- End piece for a steel hand bar: the hand pushes on it, and it keeps the bar from sliding out of its cross hole.
- Bar end: 5.6 mm across for the last 6 mm, knurled to 5.9 over the crests, chamfered 0.5 at the tip. It then widens to 6 mm over 0.5 mm.
- Cross hole: 6.2 mm, countersunk to 7.6, in a head 11 mm across.
- The bar's axis passes 7.5 mm from a steel frame that the cap must sweep past.
- Stays on under a 50 N pull, fitted by a straight push.
- Hand force 150 N across the bar.
- Chain oil, degreaser, knocks.
- Two per tool, 200,000 a year, very low cost.

HDPE stretches over a knurl without cracking and resists oil and degreaser. But the socket stays stretched by up to 7%, and in that state degreaser can crack HDPE in time, so it needs a stress-crack-resistant grade, tested on the bar in degreaser. Moulded in many cavities, it suits 200,000 a year.

The socket is 8 mm deep. Its inner 5 mm are straight at 5.5 mm diameter, 0.1 mm under the bar's end and 0.4 under the knurl, so the stretched plastic grips the crests. The outer 3 mm open at 5° a side to 6 mm, which starts the push and takes the bar's wider part. Holding 50 N has to be tested.

Outside, the cap is a cone from 9.5 mm at the mouth to 11.5 at the far rim. The mouth is wider than the 7.6 mm countersink, so it stops on the head. The rim's radius of 5.75 mm clears the frame by 1.75 mm. The widening gives the fingers a hold and lets the mould part at the rim, with the cone and socket in one half and the low dome in the other. Rims are rounded 0.4 mm.

The part in FreeCAD (millimetres):

```python
"""Cap. Its axis is Z, with the mouth at the origin."""

from math import asin, cos, radians, sin, tan

import FreeCAD as App
import Part
from FreeCAD import Vector

BAR_CHAMFER = 0.5
BAR_END_D = 5.6
CAP_D, CAP_MOUTH_D, CAP_L, CAP_DOME, CAP_R = 11.5, 9.5, 10.5, 1.2, 0.4
CAP_DEPTH, CAP_FIT = 8, 0.1  # the socket is stretched over the bar's knurled end
CAP_LEAD, CAP_DRAFT = 3, 5  # the socket's lead-in


def slope(degrees):
    return tan(radians(degrees))


def rims(shape):
    """The full circles around the axis."""
    return [e for e in shape.Edges if len(e.Vertexes) == 1 and e.Vertexes[0].X > CAP_R]


bore = (BAR_END_D - CAP_FIT) / 2
dome_r = ((CAP_D / 2) ** 2 + CAP_DOME**2) / (2 * CAP_DOME)
dome_mid = asin(CAP_D / 2 / dome_r) / 2  # angle from the axis to the middle of the dome's arc

top = Vector(0, 0, CAP_L + CAP_DOME)
shoulder = Vector(CAP_D / 2, 0, CAP_L)
sides = Part.makePolygon(
    [
        top,
        Vector(0, 0, CAP_DEPTH),
        Vector(bore, 0, CAP_DEPTH),
        Vector(bore, 0, CAP_LEAD),
        Vector(bore + CAP_LEAD * slope(CAP_DRAFT), 0, 0),
        Vector(CAP_MOUTH_D / 2, 0, 0),
        shoulder,
    ]
)
dome = Part.Arc(
    shoulder,
    Vector(dome_r * sin(dome_mid), 0, CAP_L + CAP_DOME - dome_r * (1 - cos(dome_mid))),
    top,
).toShape()
profile = Part.Face(Part.Wire(sides.Edges + [dome]))
cap = profile.revolve(Vector(0, 0, 0), Vector(0, 0, 1), 360)

cap = cap.makeFillet(
    CAP_R, [e for e in rims(cap) if e.Vertexes[0].X > CAP_MOUTH_D / 2 - CAP_R]
)
cap = cap.makeFillet(
    BAR_CHAMFER, [e for e in rims(cap) if abs(e.Vertexes[0].Z - CAP_DEPTH) < CAP_R]
)

result = cap
Part.show(result)
```
